At each end of a ball guide's two tracks, this part lifts 2.5 mm balls out of the loaded groove and turns them into a return bore, at up to 175 mm/s, greased and indoors; with four in each drive, that is 12,000 a year. From a point on the carrier's end face midway between the two paths, the loaded row is at x 3.8, the 2.7 mm return bore at x -3.8 and the carrier's side at x 3.6, with a half-round inner guide of 2.45 mm radius already on the face and M2 threads at y ±3.4. The frame's raceway faces the carrier's side at x 4, and its groove mirrors the carrier's about the loaded row. Another cap lies beyond x -7.7, a 27.5 mm sleeve, fixed to the carrier, runs past with its axis at x -7.7 and 18.2 mm off in y, and a 1 mm spring wire lying along the loaded row at x 5.6, in a relief 1.2 mm wide and 1.2 mm deep at the bottom of the frame's groove, must snap on at each end.

At 12,000 a year this is a moulding, and acetal slides well against steel balls. The part is symmetrical about y = 0, so one mould serves all four corners.

The channel is 2.7 mm wide, 0.1 mm clear of the ball on each side, with a 1 mm wall outside the turn, which thins to 0.77 mm under the pocket for the wire's hook. The loaded side stays flush with the carrier at x 3.6. Only a scoop reaches beyond it into the frame's groove. It is 2.3 mm across, inside the ball's own 2.5 mm outline, so it passes wherever the balls pass.

Two bosses 6.6 mm high take M2 x 12 screws, leaving 5.4 mm of thread in the carrier. They clear the sleeve by 0.8 mm.

A groove across the outer end takes the wire's leg. Its ramp leads the hook in, and the hook then drops behind an edge.

The part in CadQuery (millimetres):

```python
"""Return cap. Lifts the balls out of the frame's groove with its scoop (+x) and turns them into the return bore (-x)."""

from math import cos, radians, sin, tan
import cadquery as cq

RIB_W = 22.6
BALL_D = 2.5
TRACK_D = 2.7
TURN_X = 7.7
TURN_R = 3.8
RETURN_WALL = 1
RETURN_BASE = 1.2
RETURN_BOSS_D = 4.2
RETURN_BOSS_L = 6.6
RETURN_SCREWS = 3.4
RETURN_SIDE, SCOOP_D, SCOOP_LIP, SCOOP_TOP = RIB_W / 2 - TURN_X, BALL_D - 0.2, 2, 5.4
KEEPER_D, KEEPER_LEG, KEEPER_BEND, KEEPER_PLAY = 1, 7.5, 1.3, 0.05
KEEPER_HOOK, KEEPER_TAIL = 70, 1.2  # angle and length of its hooks, which catch 0.8 deep
KEEPER_X, KEEPER_END = TURN_R + BALL_D / 2 + KEEPER_PLAY + KEEPER_D / 2, RETURN_BOSS_L + KEEPER_D / 2
KEEPER_TIP = (KEEPER_LEG + KEEPER_TAIL * cos(radians(KEEPER_HOOK)), KEEPER_END - KEEPER_TAIL * sin(radians(KEEPER_HOOK)))


def lean(length, angle):
    return length * tan(radians(angle))


def return_channel():
    """The way of the balls through a cap, and the room for its turn guide."""
    t = TRACK_D / 2
    return (
        cq.Workplane("XY")
        .moveTo(0, -t - 0.08)
        .lineTo(TURN_R, -t)
        .threePointArc((TURN_R + t, 0), (TURN_R, t))
        .lineTo(0, t + 0.08)
        .close()
        .revolve(360, (0, 0, 0), (0, 1, 0))
    )


def keeper_groove():
    """Takes a leg of the keeper wire: a ramp of 30 degrees leads its hook in, which drops behind the floor."""
    floor, drop, top = RETURN_BOSS_L, 1, KEEPER_END + KEEPER_D
    catch = KEEPER_X - KEEPER_LEG + lean(KEEPER_D / 2, KEEPER_HOOK / 2)
    side = KEEPER_D / 2 + KEEPER_PLAY
    return (
        cq.Workplane("XZ", origin=(0, side, 0))
        .polyline([(RETURN_SIDE, top), (-TURN_R, top), (-TURN_R, floor - drop), (catch - lean(drop, 90 - KEEPER_HOOK), floor - drop), (catch, floor),
                   (RETURN_SIDE - lean(drop, 60), floor), (RETURN_SIDE, floor - drop)])
        .close()
        .extrude(2 * side)
        .edges("|Y")
        .edges(cq.selectors.NearestToPointSelector((catch, 0, floor)))
        .fillet(KEEPER_BEND - KEEPER_D / 2)
    )


t = TRACK_D / 2
outer, half = TURN_R + t + RETURN_WALL, t + RETURN_WALL
screws = [(0, -RETURN_SCREWS), (0, RETURN_SCREWS)]

cap = (
    cq.Workplane("XY")
    .moveTo(-(outer + 1) / 2, 0)
    .rect(outer + 1, 2 * half)
    .extrude(outer + 1, taper=1)
    .intersect(cq.Workplane("XZ", origin=(0, 2 * half, 0)).circle(outer).extrude(4 * half))
)

# The loaded side is flush with the carrier's side; a ridge between the screw heads takes the end of the keeper wire
for back, width, height in ((RETURN_WALL / 2, 2 * half, RETURN_BOSS_L), (KEEPER_TIP[0] - KEEPER_X, TRACK_D, KEEPER_END + KEEPER_D / 2)):
    cap = cap.union(
        cq.Workplane("XY")
        .moveTo((RETURN_SIDE - back) / 2, 0)
        .rect(RETURN_SIDE + back, width)
        .extrude(height, taper=1)
    )

base = (
    cq.Workplane("XY")
    .box(2 * RETURN_SIDE, 2 * RETURN_SCREWS + 2.6, RETURN_BASE, centered=(True, True, False))
    .edges("|Z")
    .fillet(2)
)
bosses = cq.Workplane("XY").pushPoints(screws).circle(RETURN_BOSS_D / 2).extrude(RETURN_BOSS_L, taper=1)
scoop = (
    cq.Workplane("XY", origin=(TURN_R, 0, SCOOP_LIP))
    .circle(SCOOP_D / 2)
    .extrude(SCOOP_TOP - SCOOP_LIP, taper=1)
)
screw_hole = cq.Solid.makeCone(1.12, 1.05, RETURN_BOSS_L)
screw_holes = cq.Workplane("XY").pushPoints(screws).eachpoint(lambda loc: screw_hole.moved(loc), True)

result = (
    cap.union(base)
    .union(bosses)
    .union(scoop)
    .cut(return_channel())
    .cut(screw_holes)
    .cut(keeper_groove())
)
```
